Two lead batteries of 2.6 kg stand side by side on the painted metal floor of a small robot. They need something under them that stops them shifting and rattling, and on which they can be pushed in from behind. Measured from the midpoint between them, each is 151 mm long fore and aft and 65 wide, centred 70.5 to its side. Strap slots in the floor, 25 mm wide and centred on each battery's width, begin 75 mm ahead and behind. The side walls' bends begin 104 mm out. The rear wall has an opening 76 mm wide in the middle, where the flat floor ends 89.5 mm behind the midpoint. A battery with its connectors passes under the opening's top edge with 8.5 mm to spare when it stands on the bare floor. Five robots a year, one set each.

One mat under both batteries is simpler than two, and it stays put better while a battery slides over it. I cut it from 2 mm NBR sheet and glue it down. Rubber grips the cases and takes up the rattle. Two millimetres still leave 6.5 mm above the connectors in the opening.

The main area is 147 × 204 mm. That ends 1.5 mm short of the strap slots and 2 mm short of the side bends, so the mat lies flat and the straps run free. The batteries stand over its edge by 1 to 2 mm.

A tongue 72 mm wide runs back to the very edge of the floor at the opening. Without it, a battery coming in would butt against the mat's edge and push it up. The outer corners are rounded by 4 mm so that they don't lift.

The part in CadQuery (millimetres):

```python
"""Battery mat. Its tongue runs out to the sill of the hatch, so that a battery slides in on it."""

import cadquery as cq

THICK = 3
TRAY_REAR = 303
HATCH_HALF = 38
BATTERY = (151, 65, 94)
BATTERY_X = 207.5
BATTERY_Y = 70.5
MAT_T = 2

long, wide, tongue, sill = BATTERY[0] / 2 - 2, BATTERY_Y + BATTERY[1] / 2 - 1, HATCH_HALF - 2, TRAY_REAR - 2 * THICK - BATTERY_X
right = [(-long, wide), (long, wide), (long, tongue), (sill, tongue)]

result = (
    cq.Workplane("XY")
    .polyline(right + [(x, -y) for x, y in right[::-1]])
    .close()
    .extrude(MAT_T)
    .edges("|Z")
    .fillet(4)
)
```
